Two 6.2 kg batteries stand side by side on the floor of a mower's electrical box, with their backs against its rear wall. Together they measure 362 mm across, 77 mm deep and 167 mm high. This part must hold them on a 45 degree slope, and also if the machine rolls over. A 5 mm sponge strip, squeezed to 3 mm, goes between it and their top and outer sides. The terminals start 55 mm behind the front faces and must stay clear. The floor has holes for M6 bolts 201 mm to either side of the middle, 19 mm behind the front faces. Dealers replace batteries with hand tools. Yearly number: 300.

One folded strap over both batteries needs just two bolts. It is 2 mm DC01, 30 mm wide, laser-cut and bent. Inside it measures 368 x 170 mm, which leaves 3 mm at each side and on top for the squeezed sponge.

Centred 19 mm behind the front faces, the band ends 21 mm short of the terminals. A 20 mm lip folds down over the front faces, so the batteries can't slide forward from the rear wall on a slope.

The feet turn outward 30 mm, where a spanner reaches their 6.6 mm holes. Upside down, the batteries weigh 12.4 x 9.81 = 122 N, or 61 N a leg. With the bolt 16 mm from the leg's middle, the foot bends at 61 x 16 / 15.6 = 63 MPa across the hole, which soft sheet takes.

The part in OpenSCAD (millimetres):

```openscad
// Battery strap. It stands on the box's floor at z = 0, with its bolts on y = 0, 19 mm behind the batteries' front faces; the front is -Y.

$fn = 96;
eps = 0.01;

SIDES = [-1, 1];  // right, left
CLEAR = 6.6;  // M6 clearance hole
BATTERY = [181, 77, 167];
STRAP_W = 30;
STRAP_T = 2;
STRAP_FOOT = 30;
STRAP_LIP = 20;
PAD_GAP = 3;
STRAP_X = BATTERY[0] + PAD_GAP + STRAP_T;
STRAP_H = BATTERY[2] + PAD_GAP + STRAP_T;

BEND_IN = STRAP_T;  // bend radii, inside and outside
BEND_OUT = BEND_IN + STRAP_T;

lip = STRAP_X - 3 * STRAP_T;
front = STRAP_W / 2 + 3 * STRAP_T;

function arc(centre, r, start, end, steps = $fn / 4) =
    [for (k = [0 : steps]) let (a = start + (end - start) * k / steps) centre + r * [cos(a), sin(a)]];

// Half of the top, one leg and its foot, seen from the front.
module half_profile() {
    shoulder = [STRAP_X - BEND_OUT, STRAP_H - BEND_OUT];
    ankle = [STRAP_X + BEND_IN, BEND_OUT];
    polygon(concat(
        [[0, STRAP_H]],
        arc(shoulder, BEND_OUT, 90, 0),
        arc(ankle, BEND_IN, 180, 270),
        [[STRAP_X + STRAP_FOOT, STRAP_T], [STRAP_X + STRAP_FOOT, 0]],
        arc(ankle, BEND_OUT, 270, 180),
        arc(shoulder, BEND_IN, 0, 90),
        [[0, STRAP_H - STRAP_T]]
    ));
}

// The front of the top and its lip, seen from the side.
module lip_profile() {
    bend = [BEND_OUT - front, STRAP_H - BEND_OUT];
    polygon(concat(
        [[0, STRAP_H]],
        arc(bend, BEND_OUT, 90, 180),
        [[-front, STRAP_H - STRAP_LIP], [STRAP_T - front, STRAP_H - STRAP_LIP]],
        arc(bend, BEND_IN, 180, 90),
        [[0, STRAP_H - STRAP_T]]
    ));
}

module strap() {
    difference() {
        union() {
            rotate([90, 0, 0])
                linear_extrude(STRAP_W, center = true) {
                    half_profile();
                    mirror([1, 0]) half_profile();
                }
            rotate([90, 0, 90])
                linear_extrude(2 * lip, center = true)
                    lip_profile();
        }
        for (s = SIDES)
            translate([s * (STRAP_X + STRAP_FOOT / 2), 0, -eps])
                cylinder(d = CLEAR, h = STRAP_T + 2 * eps);
    }
}

strap();
```
